- Shuts a wound stator slot toward the rotor and separates the two coils in it, which belong to different phases (DC link up to 650 V).
- Datum: the motor's axis, along the slot's centreline.
- It rests on two insulating lips that slope from (51.0, ±2.1) mm to (52.3, ±6.5) mm. The insulated slot floor is at 74.4 mm.
- A lane 3.6 mm wide is free between the coils. Their faces toward the rotor slope from (53.8, ±1.8) mm to (52.5, ±6.5) mm.
- The iron is 70 mm long. Past its ends the part runs between plastic cheeks 8 mm apart, with 16 mm of room beyond the iron at each end.
- The rotor's surface is at 47.1 mm radius and must never be touched.
- Fitted endwise after winding, then impregnated. Up to 155 °C.
- Yearly need: 36,000.

One moulding can do both jobs: a head that closes the slot and a fin that parts the phases. PPS with 40% glass stands 155 °C and flows into a long, thin fin.

- **Head:** 7 mm wide, so it passes between the cheeks, which are 8 mm apart. Its underside has the slope of the lips and ends 51 mm from the axis, almost 4 mm clear of the rotor. It is 2 mm thick in the middle. Its back, 53 mm from the axis, stays 0.3 mm clear of the coils.
- **Fin:** 2.6 mm thick at the root, which leaves 0.5 mm to the coils on each side. One degree of draft thins it to about 1.9 mm at the tip. It is 21.2 mm high and stops 0.2 mm short of the slot floor, so the wedge seats on the lips and not on the fin.
- **Length:** 90 mm carries the barrier almost 10 mm past the iron at both ends, where the coils turn.

The mould parts at the back of the head, so both halves draw straight.

The model, in build123d:

```python
"""Slot wedge. Its head lies on the insulating lips and shuts the slot; its fin stands along z between the two phases. Its length lies along x.

z = 0 is the back of the head, 53 mm from the motor's axis, and +z points away from the axis.
"""

import math
from build123d import *

STACK_L = 70
TEETH = 12
TOOTH_W = 14
SHOE_U = 52
TIP_U = 49.5
SLOT_MOUTH = 4
SLOT_FLOOR = 74.7
LINER_T = 0.3
MOULD_DRAFT = 1
WEDGE_X, WEDGE_W, WEDGE_FIN_T, WEDGE_PLAY, WEDGE_L = 53, 7, 2.6, 0.2, STACK_L + 20      # X: the back of its head, along the slot from the axis


def lean(depth, angle):
    return depth * math.tan(math.radians(angle))


TOOTH_PITCH = 360 / TEETH


def drafted(outline, z, height, angle):
    """The outline at z, extruded by height (negative: toward -z); its walls lean in by the angle."""
    base = Plane((0, 0, z), z_dir=(0, 0, math.copysign(1, height)))
    prisms = []
    for face in outline.faces():
        with BuildPart() as prism:
            extrude(Pos(0, 0, z) * face, abs(height), dir=base.z_dir)
            draft(prism.faces().filter_by(Plane.XY, reverse=True), base, angle)
        prisms.append(prism.part.solid())
    return Part(prisms)


def slot_corners(inset=0.0):
    """Half of a slot about +x, which here runs outward from the motor's axis: from the tooth's tip to the slot's floor; inset moves its walls inward."""
    half = math.radians(TOOTH_PITCH / 2)

    def in_slot(u, v):
        return (u * math.cos(half) + v * math.sin(half), v * math.cos(half) - u * math.sin(half))

    side = TOOTH_W / 2
    tip = (TIP_U, (TIP_U * math.sin(half) - SLOT_MOUTH / 2) / math.cos(half))
    slope = math.atan2(SHOE_U - TIP_U, tip[1] - side)
    shift = (inset * math.cos(slope), inset * math.sin(slope))
    knee = SHOE_U + shift[0] - (inset - shift[1]) * math.tan(slope)
    root = (SLOT_FLOOR - inset - (side + inset) * math.sin(half)) / math.cos(half)
    return [in_slot(tip[0] + shift[0], tip[1] + shift[1]), in_slot(knee, side + inset), in_slot(root, side + inset)]


(tip_x, tip_y), (knee_x, knee_y), (floor_x, _) = slot_corners(LINER_T)
edge_x = tip_x + (knee_x - tip_x) * (WEDGE_W / 2 + tip_y) / (tip_y - knee_y)
head = [(WEDGE_W / 2, 0), (WEDGE_W / 2 - lean(WEDGE_X - edge_x, MOULD_DRAFT), edge_x - WEDGE_X), (-tip_y, tip_x - WEDGE_X)]
with BuildPart() as wedge:
    with BuildSketch(Plane.YZ):
        Polygon(*[(-y, z) for y, z in head], *head[::-1], align=None)
    extrude(amount=WEDGE_L / 2, both=True)
    with BuildSketch(mode=Mode.PRIVATE) as fin:
        RectangleRounded(WEDGE_L - 1, WEDGE_FIN_T, WEDGE_FIN_T * 0.4)
    add(drafted(fin.sketch, 0, floor_x - WEDGE_PLAY - WEDGE_X, MOULD_DRAFT))

result = wedge.part
```
